In the lid of a teaching-lab electrophoresis tank, this contact carries up to 0.15 A at 150 V DC from a lead to an upright pin on the tank, and it must offer the usual 4 mm laboratory bore, 19 mm deep. The pin is 3.9 mm across with spring leaves bowed to 4.3 mm; it enters 11 mm past the contact's front face and loads it along the axis with an estimated 9 N, in either direction, several times a day. A plastic body is moulded round the contact, reaching 4 mm ahead of that face as a 5.2 mm mouth and 24.2 mm behind it; this leaves room for 6.4 mm diameter and 26 mm length. A 0.75 mm² stranded copper lead is then joined on the axis from behind; the contact meets salty splashes, water and mild detergent, RoHS applies, and 10,000 are needed yearly.

The contact needs a smooth bore, a firm hold in its plastic body and a rear end to solder after moulding. Being round throughout, it is turned from C360 brass, whose 3% lead falls under RoHS exemption 6(c), and nickel plated against the salty splashes.

The 4 mm bore squeezes the 4.3 mm leaves by 0.15 mm a side. A 3.8 mm pilot hole runs 1 mm deeper to give the reamer's tip room. The mouth's chamfer opens to 5 mm, inside the body's 5.2 mm mouth.

A 1.6 mm cup, 3 mm deep, takes the lead's strands. About 0.9 mm of solid metal keeps solder out of the bore. At 25 mm long, the contact stands 0.8 mm out of the body, so the cup stays open.

Plastic in a groove 2 mm wide and 0.5 mm deep takes the 9 N. The groove lies behind the bore; over it, only 0.5 mm of wall would remain.

CAD program (CadQuery, mm):

```python
"""Socket."""

import cadquery as cq

KEY_DEPTH = 0.5
KEY_W = 2
KEY_BACK = 2
SOCKET_D = 6
SOCKET_L = 25
BORE_D = 4
BORE_L = 19
PILOT_D = 3.8
SOLDER_D, SOLDER_L = 1.6, 3

r, bore, pilot = SOCKET_D / 2, BORE_D / 2, PILOT_D / 2
key_top = SOCKET_L - KEY_BACK

socket = (
    cq.Workplane("XZ")
    .polyline([
        (bore + 0.5, 0),
        (r, 0),
        (r, key_top - KEY_W),
        (r - KEY_DEPTH, key_top - KEY_W),
        (r - KEY_DEPTH, key_top),
        (r, key_top),
        (r, SOCKET_L),
        (0, SOCKET_L),
        (0, BORE_L + 1 + 0.6 * pilot),
        (pilot, BORE_L + 1),
        (pilot, BORE_L),
        (bore, BORE_L),
        (bore, 0.5),
    ])
    .close()
    .revolve(360, (0, 0, 0), (0, 1, 0))
    .faces(">Z")
    .workplane()
    .hole(SOLDER_D, SOLDER_L)
)

result = socket
```
